A flat sprocket, 15 mm thick, drives a rubber track. It needs a hub that centres it on the drive shaft and passes on the torque: 99 N m in steady work, 165 N m at peak, in both directions.

Positions along the shaft, from the face of its 32 mm collar:
- shaft 24.98 mm, with a key 8 x 7 mm lying from 10 to 50 mm and standing 3 mm above the shaft;
- sprocket's middle plane at 46 mm; its centre hole may be up to 60 mm wide;
- inner ring of a bearing from 60 mm on, about 33 mm across. The hub must clamp against this ring without touching the outer one;
- the bearing's housing begins at 58 mm.

The sprocket stays on the hub for life. Wet, gritty surroundings. Yearly need: 800.

The hub fills the 60 mm between collar and bearing, so one end screw clamps collar, hub and inner ring together. I turn it from S355, because the sprocket is welded on.

The body is 56 mm across and steps down to 48 mm at 38.5 mm. The sprocket sits on the smaller diameter against this 4 mm shoulder, which puts its middle at 46 mm and squares it for welding. The last 3 mm are a nose of 31 mm diameter that meets only the inner ring.

The peak torque puts 165 / 0.0125 = 13.2 kN on the key. Over 32 mm of straight flank, 3 mm high, that is 138 MPa, which S355 bears. The keyway is broached through the whole length and breaks through the thin nose, which does no harm there. Above it, 8 mm of metal remain under the sprocket. The bore is reamed to 25 mm after welding, which would distort it.

CAD program (FreeCAD, mm):

```python
"""Sprocket hub."""

import FreeCAD as App
import Part
from FreeCAD import Vector

TRACK_X = 448
SPROCKET_T = 15
BAR_GAP = 70
OUTER_BAR_X = TRACK_X + BAR_GAP / 2
DRIVE_D = 25
DRIVE_KEY = (8, 7, 40)
DRIVE_BEARING = (25, 52, 18)  # 2205, self-aligning
SPROCKET_HUB_X = 402
SPROCKET_HUB_D = 56
SPROCKET_SEAT_D = 48
HOUSING_L = 26
HOUSING_PROUD, HOUSING_LIP = 3, 6


def turned(profile):
    """A half section of (radius, z) points, revolved about z."""
    points = [Vector(radius, 0, z) for radius, z in profile]
    section = Part.Face(Part.makePolygon(points + points[:1]))
    return section.revolve(Vector(0, 0, 0), Vector(0, 0, 1), 360)


def keyway(width, reach, low, high):
    """A hub's keyway toward +x."""
    return Part.makeBox(reach, width, high - low, Vector(0, -width / 2, low))


HOUSING_X = OUTER_BAR_X + HOUSING_PROUD - HOUSING_L
BEARING_X = HOUSING_X + HOUSING_L - HOUSING_LIP - DRIVE_BEARING[2]

length, shoulder, r = BEARING_X - SPROCKET_HUB_X, TRACK_X - SPROCKET_T / 2 - SPROCKET_HUB_X, DRIVE_D / 2
seat_r, nose = SPROCKET_SEAT_D / 2, r + 3  # the nose bears on the inner ring, and the keyway breaks through it
hub = turned([(r + 0.5, 0), (SPROCKET_HUB_D / 2 - 1, 0), (SPROCKET_HUB_D / 2, 1), (SPROCKET_HUB_D / 2, shoulder), (seat_r, shoulder), (seat_r, length - 4), (seat_r - 1, length - 3),
              (nose, length - 3), (nose, length), (r + 0.5, length), (r, length - 0.5), (r, 0.5)])
hub = hub.cut(keyway(DRIVE_KEY[0], r + 3.3, 0, length))

result = hub.removeSplitter()
Part.show(result)
```
